Foot of a robot arm on a workshop pedestal. Heights are from the pedestal, angles from the supply cable's side.

- Pedestal, 220 mm across: four M8 bolts with 16 mm washers on a 178 mm circle, from 45°, tightened to 20 N m; 5 mm pins on that circle at 90° and 270°.
- The arm's spigot, 142 mm across and 18 long, enters from height 62 and rests on its end face outside 120 mm diameter. It has twelve radial M6 threads at height 53.1, from 15°, and a 4 mm pin projecting 5 mm at radius 65.5, 90°.
- A 1.5 mm rubber band covers those screws, flush at 158 mm diameter.
- Supply inlet at 0°, height 21: 21 mm hole, two M3 screws 30 mm apart, side by side, flange 40 × 27 mm.
- Underneath, a sealed 157 × 2 mm cover with eight M3 screws on a 148 mm circle.
- Peak 346 N m in tilt and in twist.
- Coolant mist; 400 a year.

The base is a hollow column with a wide foot, so it is a cored sand casting in A356, machined where it mates and painted.

The foot is 196 mm across and 13 mm thick under the bolts. Pockets 20 mm wide run in to radius 80, which leaves 1 mm beside each washer. The bolts give about 20 / (0.2 × 0.008) = 12.5 kN each, so friction holds 4 × 12.5 kN × 0.15 × 0.089 m = 667 N m, against 346.

The column's wall is about 12.6 mm. At the top a 142 mm socket leaves 6.5 mm under the band's seat. The countersinks lie at height 53, 0.1 mm below the threads, so the screw cones pull the spigot down onto its ledge.

A flat pad, 90 mm from the axis, gives the inlet a sealing face. The cover lies in a 2.5 mm recess, clear of the pedestal, with a step for an O-ring inside its screws.

The part in build123d (millimetres):

```python
"""Base."""

import math
from types import SimpleNamespace
from build123d import *

BASE_HEIGHT = 62  # to the top, where the arm's spigot enters
SUNK_HEAD = {3: (6.72, 2), 4: (8.96, 2.5), 5: (11.2, 3), 6: (13.44, 4)}  # ISO 10642: head, key
PITCH = {2: 0.4, 3: 0.5, 4: 0.7, 5: 0.8, 6: 1, 8: 1.25}
CLEARANCE = {2: 2.4, 3: 3.4, 4: 4.5, 5: 5.5, 6: 6.6, 8: 9}  # ISO 273, medium
LEAD, SUNK = 0.5, 0.3  # lead-in chamfer; a countersunk head below a round face
DOWELS, DOWEL_PLAY = {3: 8, 4: 10, 5: 12}, 0.03  # ISO 2338, diameter: length; pressed half way into one piece, sliding in the other
DOWEL_D = 4
DOWEL_ANGLE = 90
KEY_LENGTH = 10
RACE_Z = 8
CORD = 1.5
SEAL_GAP = 1.2
BAND = 1.5
NIP = 0.02
SENSOR_PILOT = 3
POTTING = 2
PLATE_RIM = 4
PLATE_LENGTH = 13
REAR_PLATE = 8
REAR_PILOT = 2
BRAKE_PILOT = 1
CODE_HUB = 4.5
CODE_DISC = 1.5
READ_GAP = 0.5
HEAD_HEIGHT = 3
BRACKET = 3
SHORT_PILLAR = 12
HEAT_TOP = 2
WALL = 4.5
CAP_SPIGOT = 2.5


def joint_size(**sizes):
    """A joint's sizes, and the places along its axis that follow from them. z runs up from the top of the base."""
    s = SimpleNamespace(**sizes)
    s.race_end = RACE_Z + s.race_width
    s.seat_z, s.sensor_z, s.cup_z = s.race_end - NIP, s.race_end - SENSOR_PILOT, s.race_end + s.sensor_rim + s.hub_step
    s.plate_z = s.cup_z + s.cup_length
    s.ring_z, s.case_z, s.collar_end = s.plate_z - s.ring_width, s.plate_z + PLATE_RIM, s.plate_z + s.ring_width + 1
    s.hub_z, s.gauge_r = s.sensor_z - POTTING - 1, s.tube_r + 8
    s.stack_z = s.plate_z + PLATE_LENGTH + 1 + s.winding
    s.stack_end = s.stack_z + s.stack
    s.case_end = s.stack_end + s.winding + 1 + REAR_PILOT
    s.brake_z = s.case_end + REAR_PLATE
    s.brake_end = s.brake_z - BRAKE_PILOT + s.brake_length
    s.bracket_z = s.brake_z + s.pillar
    s.code_z = s.bracket_z - HEAD_HEIGHT - READ_GAP - CODE_DISC - CODE_HUB
    s.magnet_z = s.bracket_z + BRACKET + HEAD_HEIGHT + READ_GAP
    s.board_z = s.bracket_z + BRACKET + SHORT_PILLAR
    s.seam_z = s.length - s.cap_depth
    s.lug_z, s.heat_z = s.seam_z + CAP_SPIGOT, s.board_z - HEAT_TOP
    s.mount_r, s.rim_screw_r, s.pillar_r = (s.race_out + s.shell_r) / 2, (s.rim_r + s.race_in) / 2, s.board.pillar_r
    s.gear_case_r, s.motor_case_r, s.code_r = s.ring_r + s.mount_screw[0] - 0.5, s.stator_r + 8, s.rear_r + 6.5
    s.dowel_r, s.lead_z, s.key_z, s.flat_z = s.spigot_r - s.rim / 2, s.stack_end + 1.5, s.brake_z + 1 + KEY_LENGTH / 2, s.code_z + CODE_HUB / 2
    return s


BIG_BOARD = SimpleNamespace(name="large", r=51, hole=11, pillar_r=46.5, power_r=16, signal_r=43, power="Main power", power_on=("Main power", 16), motor="Main motor")
LARGE = joint_size(
    name="32", r=79, length=206, dome=[(40, 0), (56, 14), (68, 30), (75.5, 49), (78, 62), (79, 80)], cap_depth=32, lug_r=58,
    count=12, spigot_r=71, spigot=18, rim=11, web=6, radial_screw=(6, 16), rim_screw=(5, 30), pin=5,
    sensor_rim=8, hub_step=2, hub_r=27, rim_r=35.5, spoke=6,
    race_in=45, race_out=65, race_width=16, race_face=5, shell_r=73, shell_step=32, mount_screw=(4, 35), slide_ring=4.5,
    ratio=120, cup_r=40.5, guard_r=43, cup_length=42, boss_r=26, boss_bore=13, boss=5, cup_clamp=3, boss_screw_r=20, boss_screw=(8, 20),
    ring_r=55, ring_width=14, ring_screw_r=50, ring_screw=(5, 35), cam_screw=(3, 16),
    front_r=20, rear_r=15, seat_r=19, thread_r=18, shaft_bore=12, tube_r=11, journal_r=10, tube_bore=9, lane_r=4.5, tube_ball=("F6704", 27),
    stator_r=42.5, rotor_r=27, stack=32, winding=4.5, brake_r=42, brake_length=18, key=3, pillar=27, board=BIG_BOARD,
    drop_r=59, wire=3.4, motor_lead=4.5, motor=(3.6, 10), per_amp=0.195, rpm=2600, holds=4.5, rated=270, peak=346,
    grams=dict(race=750, gear=890, motor=800, brake=630, potting=30))
FOOT_R, FOOT_HEIGHT, FLARE_R, FLARE_TOP, COLUMN_R = 98, 13, 90, 32, 79.6
BOLT_R, BOLT_D, BOLT_POCKET, PIN_D = 89, 9, 20, 5  # two pins, and four M8 bolts on ISO 7089 washers, tightened to 20 N m
BASE_BORE, BASE_THROAT, COVER_R, COVER, COVER_SCREW_R, COVER_SEAL_R = 67, 60, 78.5, 2, 74, 69
PAD_FACE, PAD_WIDTH, PAD_TOP, INLET_Z = 90, 52, 36, 21
INLET_D = 21
INLET_SCREWS = 30


def sin(degrees):
    return math.sin(math.radians(degrees))


def cos(degrees):
    return math.cos(math.radians(degrees))


def polar(r, angle):
    return r * cos(angle), r * sin(angle)


def circle_of(r, count, first=0):
    return [polar(r, first + 360 * k / count) for k in range(count)]


def mix(a, b, share):
    return tuple(u + (v - u) * share for u, v in zip(a, b))


HIGH = (Align.CENTER, Align.CENTER, Align.MAX)


def chamfered(profile):
    """The corners of a profile of (r, z) or (r, z, chamfer)."""
    points = []
    for before, here, after in zip(profile[-1:] + profile, profile, profile[1:] + profile[:1]):
        points += [mix(here[:2], to[:2], here[2] / math.dist(here[:2], to[:2])) for to in (before, after)] if len(here) > 2 else [here]
    return points


def half_section(profile):
    with BuildSketch(Plane.XZ) as sketch:
        Polygon(*chamfered(profile), align=None)
    return sketch.sketch


def holes(name, points, z, way, d, depth, **more):
    """Holes along z that enter at that height; more may give tap and thread, counterbore, lead, ream or through."""
    return SimpleNamespace(**dict(name=name, points=points, z=z, way=way, d=d, depth=depth, tap=0, counterbore=None, lead=0, ream=False, through=False) | more)


def tapped(name, points, z, way, size, thread, through=False, **more):
    return holes(name, points, z, way, size - PITCH[size], thread + (0 if through else 3 * PITCH[size]), tap=size, thread=thread, through=through, **more)


def dowel_slides(name, points, z, way, d):
    return holes(name, points, z, way, d + DOWEL_PLAY, DOWELS[d] / 2 + 1, ream=True, lead=0.3)


def cutter(profile):
    with BuildPart() as part:
        revolve(half_section([(0, profile[0][1]), *profile, (0, profile[-1][1])]), Axis.Z)
    return part.part


def drill(groups):
    cutters = []
    for h in groups:
        wide, deep = (h.tap, h.thread) if h.tap else h.counterbore or (h.d, h.depth)
        tool = cutter([(wide / 2 + h.lead, 0)] * bool(h.lead) + [(wide / 2, h.lead), (wide / 2, deep)] + [(h.d / 2, deep), (h.d / 2, h.depth)] * (deep < h.depth))
        cutters += [Plane((x, y, h.z), z_dir=(0, 0, h.way)) * tool for x, y in h.points]
    add(cutters, mode=Mode.SUBTRACT)


def radially(r, z, angles):
    """Places on a round face, with z pointing out of it."""
    return [Rot(0, 0, a) * Pos(r, 0, z) * Rot(0, 90, 0) for a in angles]


def ring_angles(count):
    return [(k + 0.5) * 360 / count for k in range(count)]


def screw_ring(s, r, draw=0):
    return radially(r, draw - s.spigot / 2, ring_angles(s.count))


def sink(places, size, depth):
    """Countersunk holes that go in from places on a round face."""
    r, top = CLEARANCE[size] / 2, 2 * LEAD
    head = SUNK_HEAD[size][0] / 2 + SUNK + top
    tool = cutter([(head, top), (r, top - head + r), (r, -depth)])
    with Locations(*places):
        add(tool, mode=Mode.SUBTRACT)


def socket_holes(n):
    return [dowel_slides("dowel", [polar(n.dowel_r, DOWEL_ANGLE)], -n.spigot, -1, DOWEL_D)]


def cut_socket(n, place):
    """A socket's lead-in, band seat, dowel hole and screw ring; place is its frame."""
    seat, r = -n.spigot, n.r - BAND
    axis = Axis.Z.located(place)
    revolve(place * half_section([(r, seat), (n.r + 1, seat), (n.r + 1, 1), (r, 1)]), axis, mode=Mode.SUBTRACT)
    with Locations(place):
        Cone(n.spigot_r - LEAD, n.spigot_r + LEAD, 2 * LEAD, align=HIGH, mode=Mode.SUBTRACT)
        drill(socket_holes(n))
        sink(screw_ring(n, r), n.radial_screw[0], r - n.spigot_r + 1)


def base_body(stock=0):
    with BuildPart() as part:
        with BuildSketch(Plane.XZ):
            with BuildLine():
                Polyline((COLUMN_R, FLARE_TOP), (LARGE.r, BASE_HEIGHT + stock), (0, BASE_HEIGHT + stock), (0, -stock), (FOOT_R + stock / 7, -stock), (FOOT_R, FOOT_HEIGHT - 1))
                RadiusArc((FOOT_R, FOOT_HEIGHT - 1), (FOOT_R - 3, FOOT_HEIGHT + 2), -3)
                Line((FOOT_R - 3, FOOT_HEIGHT + 2), (FLARE_R, FOOT_HEIGHT + 3))
                RadiusArc((FLARE_R, FOOT_HEIGHT + 3), (COLUMN_R, FLARE_TOP), 20)
            make_face()
        revolve(axis=Axis.Z)
        with BuildSketch(Plane((0, 0, -stock), (0, 1, 0), (1, 0, 0))):
            Trapezoid(PAD_WIDTH + 2, PAD_TOP + stock, 88, align=(Align.CENTER, Align.MIN))
            fillet(vertices().group_by(Axis.Y)[-1], 4)
        extrude(amount=PAD_FACE + 2 * stock)
        split(bisect_by=Plane((PAD_FACE + stock, 0, PAD_TOP), z_dir=(1, 0, stock / 100)), keep=Keep.BOTTOM)
    return part.part


def base_room_section(stock=0, past=1):
    floor = BASE_HEIGHT - LARGE.spigot
    with BuildSketch(Plane.XZ) as sketch:
        Polygon((0, -past), (BASE_BORE, -past), (BASE_BORE, floor - 12), (BASE_THROAT, floor - 7), (BASE_THROAT, floor + stock),
                (LARGE.spigot_r - stock, floor + stock), (LARGE.spigot_r - stock, BASE_HEIGHT + past), (0, BASE_HEIGHT + past), align=None)
        fillet(vertices().sort_by_distance((BASE_BORE, floor - 12, 0))[0], WALL)
    return sketch.sketch


def cover_points():
    return circle_of(COVER_SCREW_R, 8, 22.5)


def cover_recess():
    """The cover's seat, and the O-ring's step inside its screws."""
    r, seat, step = COVER_R + 0.3, COVER + 0.5, COVER_SEAL_R + CORD
    return [(r, 0), (r, seat), (step, seat), (step, seat + SEAL_GAP)]


def base_holes():
    return [holes("bolts", circle_of(BOLT_R, 4, 45), 0, 1, BOLT_D, FOOT_HEIGHT, through=True),
            holes("pins", circle_of(BOLT_R, 2, 90), 0, 1, PIN_D, 8, ream=True),
            tapped("cover", cover_points(), COVER + 0.5, 1, 3, 7)]


def inlet_place():
    return Plane((PAD_FACE, 0, INLET_Z), (0, 1, 0), (1, 0, 0)).location


def inlet_holes():
    return [holes("inlet", [(0, 0)], 0, -1, INLET_D, PAD_FACE - BASE_BORE + 2, through=True), tapped("inlet", circle_of(INLET_SCREWS / 2, 2), 0, -1, 3, 8)]


def bolt_pocket_r():
    """The middle of a bolt's pocket, which clears the column and takes a socket 17 mm in outside diameter."""
    return BOLT_R + 1


with BuildPart() as part:
    add(base_body())
    revolve(base_room_section(), Axis.Z, mode=Mode.SUBTRACT)
    add(cutter(cover_recess()), mode=Mode.SUBTRACT)
    with BuildSketch(Plane.XY.offset(FOOT_HEIGHT)):
        with PolarLocations(bolt_pocket_r() + 10, 4, 45):
            SlotCenterToCenter(20, BOLT_POCKET)
    extrude(amount=BASE_HEIGHT, mode=Mode.SUBTRACT)
    drill(base_holes())
    with Locations(inlet_place()):
        drill(inlet_holes())
    cut_socket(LARGE, Pos(0, 0, BASE_HEIGHT))

result = part.part
```
